Design a robot arm's link from shoulder to elbow. Datum: shoulder axis (y, left); x forward, z up. Elbow axis parallel, z 1,280.

- Shoulder reducer: output Ø330 at y −108, 18 M16 on Ø280, Ø12 pin at x +140.
- Elbow reducer: output Ø240 at y −238, 15 M12 on Ø200, Ø10 pin at x −100.
- Balancer block: seat 188 from the shoulder axis, facing 20° below straight back, y −185; two M16 92 apart in Ø20 sleeves; pull 23 kN outward (upright), 47 kN along it (leaning).
- Elbow dampers: M12 studs at x ±40, y −187, z 1,065.
- Shoulder dampers strike at x −183, y −232, z 260, and 250 out, 35° above forward, y −145.
- Outside: M10 hose clamps at z 450 and 1,010, three spare M10 points.
- Inside: 18 mm harness, 12 mm air line.
- Zero gauges: a Ø6 pin hole in each hub's rim, straight forward at the shoulder (y −120), straight back at the elbow (y −245).

Peak torque: shoulder 15.7 kNm, elbow 12.3 kNm. Hosed down. 40 a year.

The drives sit on planes 130 mm apart and cables must pass inside, so the link is a closed hollow section, stiff in bending and twist. I cast it in ductile iron: forty a year pay for a pattern and three core boxes, not for a permanent mould. One core makes the hollow; the other two make the shallow recesses in the hubs' inner faces, Ø200 and Ø132, which lie across the draw.

- Walls are 11 mm. Depth front to back grows from 270 mm at z 1,080 to 358 mm at z 180, as the moment does.
- Both hubs are open on the outer side, Ø320 and Ø236. The reducer screws are driven from there, and the harness enters and leaves. The floors under the screw heads are 28 and 26 mm thick.
- The outer and inner faces slope about 4% from a ridge, as draft.
- Bosses inside the wall give the M10 clamp and spare points 12 mm of iron.
- Lugs carry the dampers and one striking face. Sleeves in the balancer's seat take its pull when the arm leans; upright, the two screws do.
- The back wall is 22 mm thick between z 180 and 340, where the shoulder damper strikes it. Peak torque presses the Ø44 damper on with 15.7 kNm / 0.26 m = 60 kN, which would bend the 155 mm wide flat to about 470 MPa if it were 11 mm thick; ductile iron yields at 250 to 320. At 22 mm it sees 120 to 175 MPa, depending on how firmly the thinner corners hold its edges. The added iron is on the inside, so the core shapes it.
- The balancer's seat has 3 mm to machine, as the hub faces have. With only 0.4 mm, a casting a little under size would not clean up.

The part in CadQuery (millimetres):

```python
"""Lower arm."""

import math
import cadquery as cq

LOWER_ARM = 1280
STOCK = 3  # on cast faces that are machined
LEAD = 0.5  # lead-in chamfer
PITCH = {3: 0.5, 4: 0.7, 5: 0.8, 6: 1, 8: 1.25, 10: 1.5, 12: 1.75, 14: 2, 16: 2, 20: 2.5, 24: 3}
CLEAR = {3: 3.4, 4: 4.5, 5: 5.5, 6: 6.6, 8: 9, 10: 11, 12: 13.5, 14: 15.5, 16: 17.5, 20: 22, 24: 25}
COUNTERBORE = {4: 8, 5: 10, 6: 11, 8: 15, 10: 18, 12: 20, 14: 23, 16: 26, 24: 48}
FIXTURE_HOLE = 8.5  # a casting is screwed to the machine's plate through these
REAM = 0.5  # a reamed hole is drilled so much under
DRILL_POINT = 0.3  # length of a 118 degree point, in diameters
DOWEL_L = {6: 12, 8: 16, 10: 20, 12: 24, 16: 50}  # half in each piece; round ones are ISO 2338
CENTRE = [(0, 0)]


def level(z, x=0, y=0):
    return cq.Plane((x, y, z), (1, 0, 0), (0, 0, 1))


def side(y, x=0, z=0, out=-1):
    return cq.Plane((x, y, z), (1, 0, 0), (0, out, 0))


def front(x, y=0, z=0, out=1):
    return cq.Plane((x, y, z), (0, 1, 0), (out, 0, 0))


def above(plane, height):
    return cq.Plane(plane.origin + plane.zDir * height, plane.xDir, plane.zDir)


def polar(r, angle):
    return r * math.cos(math.radians(angle)), r * math.sin(math.radians(angle))


def ring(d, count, start=0):
    return [polar(d / 2, start + 360 * k / count) for k in range(count)]


def both(size):
    return -size, size


def spun(corners, plane=cq.Plane.XY()):
    """A section of (r, z) corners, revolved about the plane's normal."""
    section = cq.Workplane(cq.Plane(plane.origin, plane.xDir, -plane.yDir))
    return section.polyline(corners).close().revolve(360, (0, 0, 0), (0, 1, 0))


def lofted(sections, ruled=False):
    """A body through rounded rectangles, each (plane, width, height, corner radius)."""
    wires = []
    for plane, w, h, radius in sections:
        wire = cq.Workplane(plane).rect(w, h).val()
        wires.append(wire.fillet2D(radius, wire.Vertices()))
    return cq.Workplane(obj=cq.Solid.makeLoft(wires, ruled))


def tap_drill(size):
    return {8: 6.8, 12: 10.2}.get(size, size - PITCH[size])


def holes(plane, at, d, depth, kind):
    """plane: their mouth; kind: drill, flat, tap, tap through, pin (reamed to its end)"""
    r, core, end, point = d / 2, d / 2, -depth, 0
    if kind == "tap":
        core, end = tap_drill(d) / 2, -depth - 3 * PITCH[d]
    elif kind == "pin":
        core = (d - REAM) / 2
    if kind not in ("flat", "tap through"):
        point = 2 * core * DRILL_POINT
    corners = [(0, 0), (r, 0), (r, -depth), (core, -depth), (core, end), (0, end - point)]
    room = spun(list(dict.fromkeys(corners))).val()
    return cq.Workplane(plane).pushPoints(at).eachpoint(lambda place: room.moved(place), True)


def bore(plane, d, height, fit=False):
    """plane: its floor"""
    r = d / 2
    mouth = [(r, height - LEAD), (r + LEAD, height)] if fit else [(r, height)]
    return spun([(0, 0), (r, 0), *mouth, (0, height)], plane)


def clearance(plane, at, size, depth):
    return holes(plane, at, CLEAR[size], depth, "drill")


def tapped(plane, at, size, depth, through=False):
    return holes(plane, at, size, depth, "tap through" if through else "tap")


def spotface(seat, at, size, height):
    return holes(above(seat, height), at, COUNTERBORE[size], height, "flat")


def dowelled(face, at, d):
    return holes(face, at, d, DOWEL_L[d] / 2 + 1, "pin")


def gauge_seat(plane):
    """Each axis has one on both its links; a gauge with two pins enters both at the axis's zero"""
    return holes(above(plane, 1), CENTRE, 6, 7, "pin")


# The reducers: this part meets R2 at the shoulder and R3 at the elbow.
R2 = {"carrier": 330, "pin": ([(140, 0)], 12), "out": ring(280, 18, 10), "out_bolt": 16}
R3 = {"carrier": 240, "pin": ([(-100, 0)], 10), "out": ring(200, 15), "out_bolt": 12}
EAR_R, EAR_ANGLE, EAR_Y = 228, 200, -185
BLOCK_H = 40
BLOCK_T = 40
BLOCK_L = 130
BLOCK_SCREWS = [(x, 0) for x in both(46)]
SHEAR_SLEEVE = (16.5, 20, 16)
EAR_X, EAR_Z = polar(EAR_R - BLOCK_H, EAR_ANGLE)
ALONG_X, ALONG_Z = polar(1, EAR_ANGLE - 90)
OUT_X, OUT_Z = polar(1, EAR_ANGLE)
EAR_SEAT = cq.Plane((EAR_X, EAR_Y, EAR_Z), (ALONG_X, 0, ALONG_Z), (OUT_X, 0, OUT_Z))
EAR_PAD, EAR_FACING = (BLOCK_L + 6, BLOCK_T + 3), (BLOCK_L + 10, BLOCK_T + 8)


def sleeve_seats(face):
    """A sleeve round each screw of the balancer's block takes the pull along the seat."""
    return holes(face, BLOCK_SCREWS, SHEAR_SLEEVE[1], SHEAR_SLEEVE[2] / 2 + 0.5, "drill")


DAMPER_STUD = 16
LUG2_ANGLE, LUG2_R, LUG2_Y = 35, 250, -145
LUG3, LUG3_Y, LUG3_R = 40, -187, 215
DAMPER3_SEATS = [front(s * LUG3, LUG3_Y, LOWER_ARM - LUG3_R, out=s) for s in both(1)]
HUB2_R, HUB3_R, ARM_WALL = 192, 150, 11
HUB2_Y, HUB3_Y = -105, -235
HUB2_FLOOR, HUB3_FLOOR = -136, -264
HUB2_OPENING, HUB3_OPENING = 320, 236
ARM_ROWS = [(-HUB2_R, 0, 0, -222, -160), (0, -HUB2_R, HUB2_R, -292, -152), (180, -186, 172, -362, -116), (370, -180, 140, -398, -110), (680, -186, 108, -430, -138),
            (910, -172, 102, -450, -196), (1080, -156, 114, -455, -234), (LOWER_ARM, -HUB3_R, HUB3_R, -405, -250), (LOWER_ARM + HUB3_R, 0, 0, -335, -256)]
ARM_FACET, ARM_EDGE_R, ARM_DRAFT = (36, 58), 12, 0.03
HOSE_CLAMPS = [side(-399, -88, 450), side(-449, -85, 1010)]
ARM_BOSSES = [side(-371, -8, 245), side(-388, -8, 330), side(-452, -20, 1045)]
ARM_BACKING = 12  # of iron behind each tapped pad, cast as a boss on the inside of the wall
STRIKE_WALL = [(160, 6), (180, 22), (340, 22), (360, 6)]  # z, thickness: the back wall where the shoulder damper strikes; its ends run out into the plain wall
ARM_NOTCH = side(-448, 80, 1076)  # a small flat in the edge, below the upper opening
ARM_FIXTURE = [
    holes(side(HUB2_FLOOR - 2), ring(100, 4), FIXTURE_HOLE, 28, "drill"),
    holes(side(HUB3_FLOOR - 2, z=LOWER_ARM), ring(70, 4), FIXTURE_HOLE, 26, "drill"),
]
HUB_CLAMPS = [side(HUB2_FLOOR - 2, z=50), side(HUB3_FLOOR - 2, z=LOWER_ARM - 35)]
HUB2_CUTS = [
    bore(side(HUB2_Y, out=1), 380, STOCK + 1),
    bore(side(HUB2_Y - 3, out=1), R2["carrier"], 3, True),
    spotface(side(HUB2_FLOOR), R2["out"], R2["out_bolt"], 3),
]
HUB3_CUTS = [
    bore(side(HUB3_Y, z=LOWER_ARM, out=1), 290, STOCK + 1),
    bore(side(HUB3_Y - 3, z=LOWER_ARM, out=1), R3["carrier"], 3, True),
    spotface(side(HUB3_FLOOR, z=LOWER_ARM), R3["out"], R3["out_bolt"], 3),
]
ARM_PADS = [
    *[holes(above(pad, 12), CENTRE, 46, 12, "flat") for pad in ARM_BOSSES],
    *[holes(above(pad, 12), CENTRE, 26, 12, "flat") for pad in [*HOSE_CLAMPS, ARM_NOTCH]],
]
EAR_POCKET = cq.Workplane(EAR_SEAT).placeSketch(cq.Sketch().rect(*EAR_FACING).vertices().fillet(2)).extrude(10)
ARM_HOLES = [
    clearance(side(HUB2_FLOOR), R2["out"], R2["out_bolt"], 29),
    clearance(side(HUB3_FLOOR, z=LOWER_ARM), R3["out"], R3["out_bolt"], 27),
    tapped(EAR_SEAT, BLOCK_SCREWS, 16, 38, True),
    sleeve_seats(EAR_SEAT),
    dowelled(side(HUB2_Y - 3, out=1), *R2["pin"]),
    dowelled(side(HUB3_Y - 3, z=LOWER_ARM, out=1), *R3["pin"]),
    gauge_seat(front(182, HUB2_Y - 15)),
    gauge_seat(front(-139, HUB3_Y - 10, LOWER_ARM, out=-1)),
    *[tapped(seat, CENTRE, 12, DAMPER_STUD + 2) for seat in DAMPER3_SEATS],
    *[tapped(pad, CENTRE, 10, 16) for pad in HUB_CLAMPS],
    *[tapped(pad, CENTRE, 10, ARM_BACKING + 2, True) for pad in ARM_BOSSES + HOSE_CLAMPS],
]


def arm_row(z):
    """Back, front, outer and inner face of the lower arm at z: smooth through ARM_ROWS, and round about both hubs."""
    k = max(i for i, row in enumerate(ARM_ROWS[:-1]) if row[0] <= z)
    a, b = ARM_ROWS[k], ARM_ROWS[k + 1]
    span, t = b[0] - a[0], (z - a[0]) / (b[0] - a[0])

    def slope(n, i):
        before, after = ARM_ROWS[max(n - 1, 0)], ARM_ROWS[min(n + 1, len(ARM_ROWS) - 1)]
        return 0 if i < 3 and ARM_ROWS[n][0] in (0, LOWER_ARM) else span * (after[i] - before[i]) / (after[0] - before[0])

    row = [(1 + 2 * t) * (1 - t) ** 2 * a[i] + t * (1 - t) ** 2 * slope(k, i) + t * t * (3 - 2 * t) * b[i] + t * t * (t - 1) * slope(k + 1, i) for i in range(1, 5)]
    if not 0 <= z <= LOWER_ARM:
        row[:2] = both(math.sqrt(HUB2_R**2 - z**2 if z < 0 else HUB3_R**2 - (z - LOWER_ARM) ** 2))
    return row


def arm_section(z, inset=0):
    """Eight facets with rounded edges; the outer and inner face are ridged along the parting, for draft."""
    back, ahead, outer, inner = (v + s * inset for v, s in zip(arm_row(z), (1, -1, 1, -1)))
    if inset:
        inner = min(inner, HUB2_FLOOR - 10 + max(z - 200, 0) / 5, HUB3_FLOOR - 10 + max(LOWER_ARM - 160 - z, 0) / 2.5)
    dx, dy = min(ARM_FACET[0] - inset / 2, (ahead - back) / 4), min(ARM_FACET[1] - inset / 2, (inner - outer) / 3.2)
    corners = [(0, outer), (ahead - dx, outer + ARM_DRAFT * ahead), (ahead, outer + dy), (ahead, inner - dy), (ahead - dx, inner - ARM_DRAFT * ahead),
               (0, inner), (back + dx, inner + ARM_DRAFT * back), (back, inner - dy), (back, outer + dy), (back + dx, outer - ARM_DRAFT * back)]
    wire = cq.Wire.makePolygon([cq.Vector(x, y, z) for x, y in corners], close=True)
    return wire.fillet2D(ARM_EDGE_R, [v for v in wire.Vertices() if abs(v.X) > 1])


def lower_arm_body():
    stations = [*(-HUB2_R * math.cos(math.radians(a)) for a in range(10, 90, 16)), *range(0, LOWER_ARM + 1, 80), *(LOWER_ARM + HUB3_R * math.sin(math.radians(a)) for a in range(20, 81, 15))]
    body = cq.Workplane(obj=cq.Solid.makeLoft([arm_section(z) for z in stations]))
    body = body.union(spun([(0, 5), (100, 5), (106, -9), (181, -9), (183, 62), (0, 62)], side(HUB2_Y + STOCK - 9)))
    body = body.union(spun([(0, 5), (66, 5), (72, -9), (138, -9), (140, 38), (0, 38)], side(HUB3_Y + STOCK - 9, z=LOWER_ARM)))
    tip, rise = polar(LUG2_R + 25, LUG2_ANGLE)  # lugs for the dampers
    body = body.union(lofted([(front(0, LUG2_Y, 100), 59, 200, 2), (front(tip, LUG2_Y, rise + 12), 45, 24, 2)], ruled=True))
    lug = cq.Sketch().rect(90, 54).vertices().fillet(12)
    for s in both(1):
        body = body.union(cq.Workplane(front(0, LUG3_Y - 18, LOWER_ARM - LUG3_R, out=s)).placeSketch(lug).extrude(LUG3, taper=2))
    seat = above(EAR_SEAT, STOCK)
    body = body.union(cq.Workplane(seat).rect(*EAR_PAD).extrude(-40))  # pad for the balancer's ear
    return body.cut(cq.Workplane(seat).rect(*EAR_FACING).extrude(10))


def lower_arm_room():
    room = cq.Workplane(obj=cq.Solid.makeLoft([arm_section(z, ARM_WALL) for z in range(90, LOWER_ARM - 60, 70)]))
    room = room.cut(lofted([(level(z, arm_row(z)[0], -245), 2 * t, 340, 2) for z, t in STRIKE_WALL], True))  # leaves the thicker back wall
    for pads, r in ((ARM_BOSSES, 26), (HOSE_CLAMPS, 15)):
        for pad in pads:
            room = room.cut(spun([(0, -ARM_BACKING), (r, -ARM_BACKING), (r + 8, 6), (0, 6)], pad))
    for floor, d, height in ((side(HUB2_FLOOR - 2), HUB2_OPENING, 270), (side(HUB3_FLOOR - 2, z=LOWER_ARM), HUB3_OPENING, 240)):
        room = room.union(cq.Workplane(floor).circle(d / 2).extrude(height).faces(">Y").edges().fillet(5))
    return room


cuts = [*ARM_FIXTURE, *HUB2_CUTS, *HUB3_CUTS, *ARM_PADS, EAR_POCKET, *ARM_HOLES]
machined = cq.Workplane().newObject([room for cut in cuts for room in cut.vals()])

result = lower_arm_body().cut(lower_arm_room()).cut(machined)
```
